On each side of a hand-posed desk robot, one piece carries both the arm and the leg. Depths count inward from the torso's outer face. The 1 mm shell has a 12.6 mm hole; a lug behind it is threaded M12 × 1 down to 5.5. The leg's walls have bores of 10.1 mm at 6.2 to 7.4 and 6.1 mm at 20 to 21.2, and a second lug has a 6 mm bore at 21.7 to 23.2; nothing may pass 25. A wave spring (bore 7.2, 2 mm high) presses on the leg at 20. Outside, the arm's inner face lies at 4, on an equal spring of 8.9 mm outside diameter. The arm's sleeve, 4.96 mm across its hexagon, ends 2.2 deep, and an M3 stem reaches 6.8. A hand push brings 617 N mm. Make 400 a year, fitted blind from outside with a 5 mm key.

Leg and arm share one axis, so I turn one stepped pin from phosphor bronze, which slides well on aluminium. Its 9.96 mm shank and 5.96 mm tip carry the leg's two walls. The tip runs right through the second lug, so its 1.2 mm lead-in, needed to find the bores blind, lies beyond the bearing length. A 7 mm pilot centres the leg's spring.

The M12 × 1 thread pulls a 15 mm seat against the shell. Outside it, a 13 mm step ends 0.2 mm short of the arm and catches it when it is pushed sideways. A well 9.6 mm wide and 1.8 mm deep holds the arm's spring.

One broached hexagon, 5.02 mm across flats, takes first the key and then the sleeve. It ends in a 6.2 mm undercut where the broach's chips fall free, so the sleeve seats on a clean floor. The M3 thread continues 5.5 mm below that.

CAD program (OpenSCAD, mm):

```openscad
// Shoulder pin.

$fn = 96;
eps = 0.01;

M3 = 3;
M3_CORE = 2.5;
DRILL_PAST = 1.5;  // a blind tap drill goes this far past the thread
LEAD_IN = 0.3;
RUN = 0.04;  // taken off a shaft that turns or slides in a reamed hole
SPRING_H = 2;
SPRING_WELL_D = 9.6;
TORSO_W = 56;
END_LUG_X = 22.5;
PIN_FLANGE_D = 17;
PIN_FLANGE_T = 2.5;
PIN_STEP_D = 13;
PIN_BACK = 0.5;  // the flange stands off the shell
PIN_SEAT_D = 15;  // bears on the shell
PIN_M = 12;
PIN_RELIEF_D = 10.6;
PIN_RELIEF_W = 1.5;
PIN_D = 10;
JOURNAL_D = 6;
PIN_TIP_X = 3.5;  // the neck screw passes between the two tips
// they find the bores of the leg
TIP_LEAD_IN = 1.2;
SHANK_LEAD_IN = 0.5;
// centres the hip spring
PILOT_D = 7;
PILOT_H = 1.5;
// takes the key, and then the shoulder sleeve
SOCKET_AF = 5.02;
SOCKET_HEX_H = 3.5;
SOCKET_D = 5.1;
SOCKET_H = 4.2;
UNDERCUT_D = 6.2;  // the broach runs out here and its chips fall free, so the sleeve seats on a clean floor
KNOB_THREAD = 5.5;  // depth under the socket
SHOULDER_PLAY = 0.2;  // end play, so that the knob never clamps the arm; pushed sideways, the arm tilts and bears on the pin's step
ARM_X = 32;
LEG_X = 14.3;
LEG_W = 15;
LEG_T = 1.2;
HIP_SPRING_X = LEG_X - LEG_W / 2 + LEG_T;
// along the pin, from the shell's outer face
PIN_TIP = PIN_TIP_X - TORSO_W / 2;
PIN_SHOULDER = HIP_SPRING_X + SPRING_H - TORSO_W / 2;
PIN_THREAD_END = END_LUG_X - TORSO_W / 2;
PIN_WELL = ARM_X - SPRING_H - TORSO_W / 2;
PIN_TOP = ARM_X - SHOULDER_PLAY - TORSO_W / 2;
PIN_FLOOR = PIN_WELL - SOCKET_H;


// A flat-bottomed hole with a lead-in, down from the origin.
module bore(d, depth, lead_in = LEAD_IN) {
    translate([0, 0, -depth])
        cylinder(d = d, h = depth + eps);
    if (lead_in > 0)
        translate([0, 0, -lead_in])
            cylinder(r1 = d / 2, r2 = d / 2 + lead_in + eps, h = lead_in + eps);
}

// A blind M3 thread and its tap drill, down from the origin.
module tapped(depth) {
    bore(M3, depth, 0);
    bore(M3_CORE, depth + DRILL_PAST, 0);
}

// Tip and shank, thread, its relief, seat and flange, and step: from the inner end outward.
module pin_profile() {
    tip = (JOURNAL_D - RUN) / 2;
    shank = (PIN_D - RUN) / 2;
    pilot = PILOT_D / 2;
    crest = PIN_M / 2;
    root = PIN_RELIEF_D / 2;
    seat = PIN_SEAT_D / 2;
    flange = PIN_FLANGE_D / 2;
    step = PIN_STEP_D / 2;
    front = PIN_BACK + PIN_FLANGE_T;
    c = LEAD_IN;
    polygon([
        [0, PIN_TIP],
        [tip - TIP_LEAD_IN, PIN_TIP],
        [tip, PIN_TIP + TIP_LEAD_IN],
        [tip, PIN_SHOULDER - PILOT_H],
        [pilot, PIN_SHOULDER - PILOT_H + pilot - tip],
        [pilot, PIN_SHOULDER],
        [shank - SHANK_LEAD_IN, PIN_SHOULDER],
        [shank, PIN_SHOULDER + SHANK_LEAD_IN],
        [shank, PIN_THREAD_END],

        [root, PIN_THREAD_END],
        [crest, PIN_THREAD_END + crest - root],

        [crest, -PIN_RELIEF_W],
        [root, -PIN_RELIEF_W],
        [root, 0],

        [seat, 0],
        [seat, PIN_BACK],
        [flange - c, PIN_BACK],
        [flange, PIN_BACK + c],

        [flange, front - c],
        [flange - c, front],
        [step, front],
        [step, PIN_TOP - c],
        [step - c, PIN_TOP],
        [0, PIN_TOP]
    ]);
}

module pin() {
    difference() {
        rotate_extrude() pin_profile();
        translate([0, 0, PIN_TOP])
            bore(SPRING_WELL_D, PIN_TOP - PIN_WELL, 0);
        translate([0, 0, PIN_WELL])
            bore(SOCKET_D, SOCKET_H, 0.2);
        translate([0, 0, PIN_WELL - SOCKET_HEX_H - eps])
            cylinder(r = SOCKET_AF / 2 / cos(30), h = SOCKET_HEX_H + 2 * eps, $fn = 6);
        translate([0, 0, PIN_FLOOR])
            cylinder(d = UNDERCUT_D, h = SOCKET_H - SOCKET_HEX_H);
        translate([0, 0, PIN_FLOOR])
            tapped(KNOB_THREAD);
    }
}

pin();
```
